Design the housing that carries one driven wheel's shaft on a 55 kg greenhouse robot. It mounts on the outer face of a 4 mm steel leg, the datum, which has a 44.3 mm hole and four M6 threads on a 76 mm circle at 45 degrees. Two 6203 bearings (40 mm outside, 12 wide) sit 2 to 14 and 24 to 36 mm outboard; a 17 x 35 x 5 shaft seal sits in the 5 mm inboard of the datum, where a coupling ends at 6 mm. A cap with a 1.8 mm spigot closes the outboard end at 38 mm, held by four M4 screws on a 50 mm circle at 45 degrees. The wheel's middle is 84 mm outboard and takes 270 N upright and 135 N sideways at 125 mm radius. Ten a year, for wet soil.

Both bearings must share one axis, so I turn the housing from 6061-T6 bar and bore both seats in one chucking. The 40 H7 bore lets the outer rings slide. They lie between a 2 mm lip and the cap's spigot, which reaches to 36.2 mm and leaves 0.2 mm of end float.

A 44 mm pilot, 5 mm long, centres the housing in the leg and holds the inner seal, with 4.5 mm of wall round it. The load gives 270 x 0.084 + 135 x 0.125 = 40 N m at the leg. The screw pairs are 54 mm apart, so each screw sees about 370 N, which is light for M6. The flange is 92 mm across and 8 mm thick.

The body is 60 mm across: its 10 mm wall has room for the cap's M4 threads, 10 mm deep. It is left bare, as 6061-T6 stands the damp.

The model, in CadQuery:

```python
"""Bearing housing."""

import math
import cadquery as cq

CLEAR = {3: 3.4, 4: 4.5, 5: 5.5, 6: 6.6, 8: 9}  # clearance holes, ISO 273 medium
lead_in = 0.5
bearing_d = 40
housing_d, housing_l, housing_flange_d, housing_flange_t, housing_pilot_d, housing_lip_d, housing_lip = 60, 38, 92, 8, 44, 33, 2
housing_holes_d, cap_holes_d = 76, 50  # bolt circles
cap_thread, cap_thread_l = 4, 10
inner_seal_d, inner_seal_w = 35, 5  # in the housing's pilot; its lip runs on the shaft's ground seat

PITCH = {3: 0.5, 4: 0.7, 5: 0.8, 6: 1, 8: 1.25, 10: 1.5, 12: 1.75, 16: 2, 22: 1.5, 24: 1.5, 32: 1.5}


def tap_tool(size, depth):
    """Blind thread below the origin: the major diameter to the depth, then the tap drill's further depth and point."""
    core = size - PITCH[size]
    bottom = -depth - 3 * PITCH[size]
    point = core / 2 / math.tan(math.radians(59))
    return (
        cq.Workplane("XZ")
        .polyline([
            (0, 0),
            (size / 2, 0),
            (size / 2, -depth),
            (core / 2, -depth),
            (core / 2, bottom),
            (0, bottom - point),
        ])
        .close()
        .revolve(360, (0, 0, 0), (0, 1, 0))
        .val()
    )


pilot_r, flange_r, body_r = housing_pilot_d / 2, housing_flange_d / 2, housing_d / 2
seal_r, lip_r = inner_seal_d / 2, housing_lip_d / 2
seat_r = (bearing_d + 0.01) / 2  # seats 40 H7, in which the outer rings slide

# Half the section, its outer corners chamfered
section = [
    (pilot_r - lead_in, -inner_seal_w),
    (pilot_r, -inner_seal_w + lead_in),
    (pilot_r, 0),
    (flange_r - lead_in, 0),
    (flange_r, lead_in),
    (flange_r, housing_flange_t - lead_in),
    (flange_r - lead_in, housing_flange_t),
    (body_r, housing_flange_t),
    (body_r, housing_l - lead_in),
    (body_r - lead_in, housing_l),
    (seat_r + lead_in, housing_l),
    (seat_r, housing_l - lead_in),
    (seat_r, housing_lip),
    (lip_r + lead_in, housing_lip),
    (lip_r, housing_lip - lead_in),
    (lip_r, lead_in),
    (lip_r + lead_in, 0),
    (seal_r, 0),
    (seal_r, -inner_seal_w + lead_in),
    (seal_r + lead_in, -inner_seal_w),
]
housing = cq.Workplane("XZ").polyline(section).close().revolve(360, (0, 0, 0), (0, 1, 0))

housing_holes = (
    cq.Workplane("XY")
    .polarArray(housing_holes_d / 2, 45, 360, 4)
    .circle(CLEAR[6] / 2)
    .extrude(housing_flange_t)
)

thread = tap_tool(cap_thread, cap_thread_l)
cap_holes = (
    cq.Workplane("XY", origin=(0, 0, housing_l))
    .polarArray(cap_holes_d / 2, 45, 360, 4)
    .eachpoint(lambda loc: thread.moved(loc), True)
)

result = housing.cut(housing_holes).cut(cap_holes.combine())
```
